Children from three years hold this handle to steer a toy on a cord. You design the upper half; 100,000 a year are needed.

All positions are from the joint with the lower half (z = 0, up positive). The origin is the centre of the handle's head, x toward the grip.

- A circuit board, 24 x 30 x 1.6 mm, is centred on x = 7 mm with its top at z = -1.4 mm. It rests on two 3.5 mm posts of the lower half, whose 2.3 mm pins come up through it to z = 0 at x -0.5 and 14.5 mm, y 0. It must not lift.
- Two buttons, 12 mm across, stand at x 7, y ±8.5 mm. Each has a 14.4 mm flange whose top lies at z = 7.0 mm; the button's top is at 11.2 mm. They travel 0.3 mm and must not fall out.
- A 3 mm round cord enters at the head's end along the joint. The 500 g toy may hang from it, so its solder joints must be spared.

Expect drops and sticky hands.

A small hand needs a narrow grip and a head wide enough for two keys. The outline runs from a 24 mm radius at the head to 15 mm at the grip, 62 mm apart. This half is 9 mm high, with a 5 mm rounded edge.

The roof's underside lies at 7.4 mm, 0.4 mm above the button flanges. The 12.5 mm holes let the buttons move but not their flanges, and each button stands 2.2 mm proud.

Two bosses reach 1.4 mm below the joint and touch the board round the lower half's pins, so it needs no screws of its own. Alone, they don't keep it from lifting: both stand at y = 0, between the keys, and a 1.6 mm board may be 0.16 mm thinner. A press on one key would then rock it on its posts and lift the other key by 0.16 x 10.25 / 4.05 = 0.4 mm, which would bring that button up to the roof. So two more posts, 4 mm across with a 2 mm core against sink marks on top, reach from the roof down to z = -1.4 mm at x 17, y ±13 mm, over the board's corners. They cut this lift to 0.16 x 10.25 / 16.75 = 0.1 mm.

For the cord, two ribs 3 mm apart have a 2.4 mm groove. With matching ribs below, they squeeze the 3 mm cord by a fifth, to take the 5 N of the hanging toy before it reaches the solder. A pull test must show that the grip is enough.

Three bosses take 2.6 mm screws from below, which leaves the top face clean. ABS with 1.6 mm walls and 2 degrees of draft on the outside moulds easily and wipes clean.

CAD program (FreeCAD, mm):

```python
"""Handle top."""

import math
import FreeCAD as App
import Part
from FreeCAD import Vector

WALL = 1.6
PIN_DRAFT = 0.6
SCREW_PILOT = 2.2


def polar(centre, distance, angle):
    """The point that lies so far from centre, at that angle from the x direction toward y."""
    return centre[0] + distance * math.cos(math.radians(angle)), centre[1] + distance * math.sin(math.radians(angle))


BOARD_THICK = 1.6
HANDLE_HEAD, HANDLE_GRIP, HANDLE_L, HANDLE_H = 24, 15, 62, 9
HANDLE_SCREWS = ((-10, 12.5), (-10, -12.5), (HANDLE_L, 0))
KEY_BOARD_X = 7
KEY_BOARD_Z = -3
KEY_HOLES = ((7.5, 0), (-7.5, 0))
KEY_Y = 8.5
BUTTON_D = 12
KEY_HOLE_D = 2.5
BOARD_STOPS, BOARD_STOP_D, BOARD_STOP_CORE = ((17, 13), (17, -13)), 4, 2  # posts that hold the board's corners down
CORD_D = 3
KEY_Z = KEY_BOARD_Z + BOARD_THICK
CORD_GRIPS = (-16, -19)
GRIP_D = 2.4


def tan(angle):
    return math.tan(math.radians(angle))


def pin(start, end, d, draft=PIN_DRAFT):
    """A round pin or hole, d across at its start and narrowing by the draft."""
    start, end = Vector(*start), Vector(*end)
    axis = end - start
    length = axis.Length
    if draft:
        return Part.makeCone(d / 2, d / 2 - length * tan(draft), length, start, axis)
    return Part.makeCylinder(d / 2, length, start, axis)


def hub(z0, z1, d, draft=PIN_DRAFT, centre=(0, 0)):
    return pin((*centre, z0), (*centre, z1), d, draft)


def block(x0, x1, y0, y1, z0, z1, draft):
    """A block with those sides at z0, narrowing by the draft toward z1."""
    lean = abs(z1 - z0) * tan(draft)
    rims = []
    for e, z in ((0, z0), (lean, z1)):
        corners = [(x0 + e, y0 + e), (x1 - e, y0 + e), (x1 - e, y1 - e), (x0 + e, y1 - e), (x0 + e, y0 + e)]
        rims.append(Part.makePolygon([Vector(x, y, z) for x, y in corners]))
    return Part.makeLoft(rims, True, True)


def limb(start, end, z):
    """The flat outline round two circles (x, y, radius), at height z."""
    (x0, y0, r0), (x1, y1, r1) = start, end
    way = math.degrees(math.atan2(y1 - y0, x1 - x0))
    spread = math.degrees(math.acos((r0 - r1) / math.hypot(x1 - x0, y1 - y0)))
    a = [Vector(*polar((x0, y0), r0, way + turn), z) for turn in (spread, 180, -spread)]
    b = [Vector(*polar((x1, y1), r1, way + turn), z) for turn in (-spread, 0, spread)]
    edges = [Part.Arc(*a), Part.LineSegment(a[2], b[0]), Part.Arc(*b), Part.LineSegment(b[2], a[0])]
    return Part.Wire([edge.toShape() for edge in edges])


def handle_form(inset):
    height = HANDLE_H - inset
    rims = []
    for z in (0, height):
        e = inset + z * tan(2)
        rims.append(limb((0, 0, HANDLE_HEAD - e), (HANDLE_L, 0, HANDLE_GRIP - e), z))
    solid = Part.makeLoft(rims, True, True)
    top = [e for e in solid.Edges if e.CenterOfMass.z > height - 0.01]
    return solid.makeFillet(5 - inset, top)


def cord_notch():
    return pin((-HANDLE_HEAD - 15, 0, 0), (WALL + 1 - HANDLE_HEAD, 0, 0), CORD_D + 0.1, 0)


floor = HANDLE_H - WALL / 2
shell = handle_form(0).cut(handle_form(WALL))
shell = shell.fuse([block(x - 0.5, x + 0.5, -4, 4, 0, floor, -PIN_DRAFT) for x in CORD_GRIPS])
shell = shell.cut(pin((CORD_GRIPS[0] + 1, 0, 0), (CORD_GRIPS[1] - 1, 0, 0), GRIP_D, 0))  # these ribs squeeze the cord by a fifth
holes = [(KEY_BOARD_X + x, y) for x, y in KEY_HOLES]

posts = [hub(0, floor, 5.4, -PIN_DRAFT, centre) for centre in HANDLE_SCREWS]
posts += [hub(KEY_Z, floor, 4.6, -PIN_DRAFT, centre) for centre in holes]
posts += [hub(KEY_Z, floor, BOARD_STOP_D, -PIN_DRAFT, centre) for centre in BOARD_STOPS]
shell = shell.fuse(posts)

cores = [hub(0, HANDLE_H - 1.3, SCREW_PILOT, PIN_DRAFT, centre) for centre in HANDLE_SCREWS]
cores += [hub(KEY_Z, HANDLE_H - 1.3, KEY_HOLE_D, PIN_DRAFT, centre) for centre in holes]
cores += [hub(KEY_Z, HANDLE_H - 1.3, BOARD_STOP_CORE, PIN_DRAFT, centre) for centre in BOARD_STOPS]
cores += [hub(5, 12, BUTTON_D + 0.5, 0, (KEY_BOARD_X, y)) for y in (KEY_Y, -KEY_Y)]
shell = shell.cut(cores)
shell = shell.cut(cord_notch())

result = shell
Part.show(result)
```
